- Operator keys of a chiller: tune, select, enter, and one long key whose ends mean down and up. They press switches on a board behind the front panel.
- Datum: centre of the switch row, on the board's face; x along the row, z toward the user.
- Switches: five at x = -36, -18, 0, 18, 36; bodies 6 x 6, plungers 3.5 in diameter with tops at z = 7, travel 0.25.
- Panel: inner face z = 8.8, outer face z = 10, covered by a 0.25 film.
- Panel openings: 13 x 13 at x = -36, -18 and 0; 31 x 13 with round ends at x = 27.
- Room on the board: x ±46; y from -15 to +25.
- The panel is wiped with a damp cloth. Pressing one end of the long key must not work the other.
- 2,000 a year.

Separate plastic keys would need guides, springs and a seal. One silicone mat does all three, compression moulded and trapped between board and panel without fixings.

The mat is 91.5 x 19.5 mm and fills the 8.8 mm gap. Under it are five cells with 1.5 mm walls standing on the board. Each cell's roof is a 0.5 mm web that lets its key sink, while the unbroken roof keeps a damp cloth's water off the switches.

A 6 mm pip under each key ends 0.2 mm above its plunger, so a slightly thick mat does not hold a switch down. The switch's own dome returns the key.

A key that sinks 0.45 mm displaces about 90 of its cell's 2,060 mm³. In a closed cell whose walls sit tight on the board, that would add about 1 N to the push, and air that had leaked out would slow the key's return. So each cell has a vent notch 2 mm wide and 0.5 mm high through the foot of its lower outer wall. There it faces down, and water does not run in.

The keys are 12 mm wide, with 0.5 mm of play all round in the panel, and stand 1.05 mm above the film. The long key, 30 x 12 mm, lies across the wall between two cells. That wall holds up its middle, so one end can go down alone.

The model, in CadQuery:

```python
"""Keypad."""

import cadquery as cq

T = 1.2
KEY = 12
KEY_PITCH = 18
KEY_PROUD = 1.3
PANEL_GAP = 10
KEY_SWITCH_H = 7
KEY_WALL = 1.5
KEY_WEB = 0.5
KEY_GAP = 0.2
KEY_VENT_W = 2
KEY_VENT_H = 0.5


def keys(z0, z1):
    """Three function keys, and one long key for down and up."""
    plane = cq.Workplane("XY").workplane(offset=z0)
    function_keys = (
        plane.pushPoints([(-2 * KEY_PITCH, 0), (-KEY_PITCH, 0), (0, 0)])
        .rect(KEY, KEY)
        .extrude(z1 - z0)
        .edges("|Z")
        .fillet(1.5)
    )
    long_key = plane.center(1.5 * KEY_PITCH, 0).slot2D(KEY_PITCH + KEY, KEY).extrude(z1 - z0)
    return function_keys.union(long_key)


web = PANEL_GAP - T - KEY_WEB

# a cell and a pip over each switch
cells = (
    cq.Workplane("XY")
    .rarray(KEY_PITCH, 1, 5, 1)
    .rect(KEY_PITCH - KEY_WALL, KEY_PITCH - KEY_WALL)
    .extrude(web)
    .edges("|Z")
    .fillet(1)
)
pips = (
    cq.Workplane("XY")
    .workplane(offset=KEY_SWITCH_H + KEY_GAP)
    .rarray(KEY_PITCH, 1, 5, 1)
    .circle(6 / 2)
    .extrude(web - KEY_SWITCH_H - KEY_GAP)
)

# a notch through the foot of each cell's lower wall lets its air out
vents = (
    cq.Workplane("XY")
    .center(0, -KEY_PITCH / 2)
    .rarray(KEY_PITCH, 1, 5, 1)
    .rect(KEY_VENT_W, 2 * KEY_WALL)
    .extrude(KEY_VENT_H)
)

keypad = (
    cq.Workplane("XY")
    .rect(5 * KEY_PITCH + KEY_WALL, KEY_PITCH + KEY_WALL)
    .extrude(PANEL_GAP - T)
    .edges("|Z")
    .fillet(2)
    .cut(cells)
    .cut(vents)
    .union(pips)
    .union(keys(PANEL_GAP - T, PANEL_GAP + KEY_PROUD))
    .faces(">Z")
    .edges()
    .fillet(0.5)
)

result = keypad
```
